Please design the bottom of an extracted steel gas box. Measure from the middle of the box's front plane, at its underside.

The welded shell round it is 3 mm sheet. Its side walls are 594 mm apart inside, and its back wall's inner face is at 347 mm. Two front flanges, 3 mm thick, leave a door opening 540 mm wide, with 3 mm inside radii at the upright corners. The opening starts 30 mm up. Below that, the door's sponge seal needs a flat face in the front plane, from 13 to 21 mm up.

The box rests on a frame of 40 mm tube round its edge, with M8 threads at 242 mm to each side, 58 and 292 mm back. A door-stop block, 50 x 25 mm and 30 mm high, stands inside at 80 mm right, 22 mm back. It takes 660 N horizontally, 32 mm above the floor sheet.

A gas fire inside must stay contained. 200 a year, indoors.

This part closes the shell's underside and also forms the lower edge of the door opening. One sheet does both: a flat plate with its front edge folded up 30 mm.

It is 3 mm DC01, like the shell, so it welds to it evenly and can stand a fire. It is laser-cut, folded, welded in and powder-coated. The plate is 593 mm wide and ends 346.5 mm back, with 3 mm corners that follow the shell's bends. Behind the shell's front flanges it starts 3.5 mm back. That leaves 0.5 mm at each of these edges, and the welds bridge the gap. A plate of the full 594 x 344 mm would have no play, and normal folding error would keep it out of the shell.

The upturned flange is 539.6 mm wide, which leaves 0.2 mm at each end for the weld. The shell is open at the front, so its side walls spring to fit the flange. Its bend has a 6 mm outside radius, so the face is flat from 6 mm up, which is below the seal's band. The seal runs on past both ends onto the shell's flanges, so the welds there are ground flush. Reliefs 3 mm wide free the ends of the bend, and the corner welds fill them.

Four 9 mm holes give the M8 bolts 0.5 mm of play all round. The stop block puts 660 x 32 = 21 N m into the sheet. It stands 6.5 mm behind the flange, which stiffens that edge, but this spot needs a load test.

The part in OpenSCAD (millimetres):

```openscad
// Floor, drawn upside down: z = 0 is its underside, and z points down once it is in the box.

$fn = 96;

WIDE = 600;
DEEP = 350;
T = 3;
RETURN = 30;  // flange round the opening
WELD_GAP = 0.5;  // between plate and shell, for folding error; the welds bridge it
CLEAR_M8 = 9;
LEG = 40;
LONG_RAIL = WIDE - 2 * LEG;
SHORT_RAIL = DEEP - 2 * LEG;
CLEAT_HOLE = 18;
CORNERS = [for (sy = [-1, 1], sx = [-1, 1]) [sx, sy]];
FLOOR_BOLTS = [for (c = CORNERS) [
    c[0] * (LONG_RAIL / 2 - CLEAT_HOLE),
    DEEP / 2 + c[1] * (SHORT_RAIL / 2 - CLEAT_HOLE)
]];
eps = 0.1;

// Points of the bend, from its top round to its outer side.
function bend(r, t) = [for (i = [0:24]) let (a = 90 + i * 90 / 24) [2 * t + r * cos(a), -2 * t + r * sin(a)]];

function reversed(points) = [for (i = [len(points) - 1:-1:0]) points[i]];

// Bent sheet seen along its bend: a lip along the top and a flange down from it.
module folded(lip, flange, t = T) {
    polygon(concat(
        [[lip, 0]],
        bend(2 * t, t),
        [[0, -flange], [t, -flange]],
        reversed(bend(t, t)),
        [[lip, -t]]
    ));
}

module rounded_rectangle(width, height, r) {
    offset(r = r)
        square([width - 2 * r, height - 2 * r], center = true);
}

// Slot along y.
module slot(length, width) {
    hull()
        for (s = [-1, 1])
            translate([0, s * (length - width) / 2])
                circle(d = width);
}

// A plate under z = 0, its edge on y = 0 folded down between the flanges of the walls round it.
// The outline is the child.
module end_plate(flange) {
    half = WIDE / 2 - flange - 0.2;
    translate([0, 0, -T])
        linear_extrude(T)
            difference() {
                children();
                square([2 * (half + T), 4 * T], center = true);
                for (s = [-1, 1])  // bend reliefs; the corner welds fill them
                    translate([s * (half + T / 2), 0])
                        slot(6 * T, T);
            }
    rotate([90, 0, 90])
        linear_extrude(2 * half, center = true)
            folded(4 * T, flange);
}

module shell_plate() {
    end_plate(RETURN)
        translate([0, DEEP / 2])
            rounded_rectangle(WIDE - 2 * (T + WELD_GAP), DEEP - 2 * (T + WELD_GAP), T);
}

module floor_plate() {
    difference() {
        shell_plate();
        for (p = FLOOR_BOLTS)
            translate([p[0], p[1], -T - eps])
                cylinder(d = CLEAR_M8, h = T + 2 * eps);
    }
}

floor_plate();
```
